Design the bottom plate of a 52 kg wheeled robot; 1,500 a year. Datum: plate centre, x across, y along, mm. The underside is 26 above the floor.

- Driven wheels: 140 x 45, centred at x ±155, axle 70 above the floor, moving 10 up and down.
- Casters: swivels at (±84, ±135), wheels 63 x 18, trail 15, turning fully.
- Battery, 120 x 146, enters centrally from below.
- M6 screws from below pass at (±110, ±40).
- Threads needed: M6 at (±12, ±112) and (±12, ±154) for the caster bridges; M5 at (±87, ±58) and (±72, ±46); M3 at (-23.1, -182.5), (-0.9, -172.2), (168.1, -104.1), (163.9, -80.0) and the same turned by 180°.
- The bumper's inside is a rounded square, 199.7 out on the axes. The plate's edge ends its stroke after 6 or more.

Each caster pair can carry 255 N. Hands reach the outline and the battery opening. Indoor use.

The plate is one flat piece of S235, laser cut, so its many openings need no tool. At 6.35 mm thick it gives an M6 screw a full diameter of thread, and no nuts are needed.

The outline is 384 mm square with 160 mm corners, which leaves the bumper about 6.5 mm. Wheel openings start at x = 129, 3.5 mm inside the tyre. They are 136 mm long, which clears the tyre at its lowest. The caster openings have a 49.5 mm radius round each swivel, against a sweep of about 47, and run out through the edge. The battery opening is 124 x 150 mm, 2 mm clear all round.

Beside that opening, 134 mm of steel is left at the plate's middle. If the plate alone carried a caster pair with its wheels turned outward, 255 N x 150 mm would give 42 MPa there.

The outline and battery opening are chamfered 0.5 mm on both faces for the hands. The threads are countersunk underneath, and the plate is powder coated.

The model, in CadQuery:

```python
"""Base plate. Its underside lies on z = 0, which is 26 above the floor."""

import math
import cadquery as cq

SIDES, EDGE = (-1, 1), 0.5  # EDGE: the chamfer on the outline and the battery opening
CLEAR = {2.5: 2.9, 3: 3.4, 4: 4.5, 5: 5.5, 6: 6.6}  # clearance holes, ISO 273 medium


def corners(x, y):
    return [(sx * x, sy * y) for sy in SIDES for sx in SIDES]


def pair(x, y):
    return [(-x, y), (x, y)]


WHEEL_D = 140
TRACK = 310
BASE_T, BASE_SIZE, BASE_CORNER, BASE_SINK = 6.35, 384, 160, 0.3  # its edge ends the bumper's stroke after 6.5
CASTER_AT = corners(84, 135)
CASTER_D = 63
CASTER_TRAIL = 15
BRIDGE_SCREWS = [(x, y) for y in (112, 154) for x in (-12, 12)]
POST_X = 110
POST_Y = 40
POST_AT = corners(POST_X, POST_Y)
BATTERY = (120, 146, 152)
BATTERY_WELL = (BATTERY[0] + 4, BATTERY[1] + 4, 6)
HATCH_SCREW_AT = corners(72, 46)
STRAP_Y = 58
STRAP_SCREW_X = 87
BUMP_SWITCHES = (((-12, -177.3), 0), ((166, -92), 75))
SWITCH_HOLES = ((-11.1, -5.15), (11.1, 5.15))

BRIDGE_SCREW_AT = BRIDGE_SCREWS + [(-x, -y) for x, y in BRIDGE_SCREWS]
STRAP_SCREW_AT = corners(STRAP_SCREW_X, STRAP_Y)
SWITCH_PLACES = [
    cq.Location((0, 0, 0), (0, 0, 1), half) * cq.Location((x, y, 0), (0, 0, 1), turn)
    for half in (0, 180)
    for (x, y), turn in BUMP_SWITCHES
]
SWITCH_SCREW_AT = [
    (place * cq.Location((x, y, 0))).toTuple()[0][:2] for place in SWITCH_PLACES for x, y in SWITCH_HOLES
]

TAPPED = [(6, BRIDGE_SCREW_AT), (5, STRAP_SCREW_AT + HATCH_SCREW_AT), (3, SWITCH_SCREW_AT)]


def battery_well():
    """The opening through which the battery goes in from below."""
    width, length, radius = BATTERY_WELL
    return cq.Workplane("XY").rect(width, length).extrude(BASE_T).edges("|Z").fillet(radius)


def is_outline_corner(edge):
    at = edge.Center()
    return math.hypot(at.x, at.y) > 190 and (abs(at.x) > 40 or abs(at.y) < 150)


def base_blank():
    plate = cq.Workplane("XY").rect(BASE_SIZE, BASE_SIZE).extrude(BASE_T).edges("|Z").fillet(BASE_CORNER)
    wheels = (
        cq.Workplane("XY")
        .pushPoints(pair(TRACK / 2 + 24, 0))
        .rect(100, WHEEL_D - 4)
        .extrude(BASE_T)
        .edges("|Z")
        .fillet(8)
    )
    plate = plate.cut(wheels)
    width = 2 * (CASTER_TRAIL + CASTER_D / 2 + 3)
    for x, y in CASTER_AT:  # room for the casters to swivel
        swivel = (
            cq.Workplane("XY")
            .center(x * 1.2, y * 1.2)
            .slot2D(0.4 * math.hypot(x, y) + width, width, math.degrees(math.atan2(y, x)))
            .extrude(BASE_T)
        )
        plate = plate.cut(swivel)
    return plate.edges("|Z").filter(is_outline_corner).fillet(4).cut(battery_well())


# The outline and the battery's opening, whose edges a hand meets.
plate = base_blank().faces("|Z").edges().chamfer(EDGE)
plate = plate.cut(cq.Workplane("XY").pushPoints(POST_AT).circle(CLEAR[6] / 2).extrude(BASE_T))

underside = cq.Workplane(cq.Plane(origin=(0, 0, 0), xDir=(1, 0, 0), normal=(0, 0, -1)))  # its y runs along -Y
for d, spots in TAPPED:
    plate = (
        plate.copyWorkplane(underside)
        .pushPoints([(x, -y) for x, y in spots])
        .cskHole(d, d + 2 * BASE_SINK, 90)
    )

result = plate
```
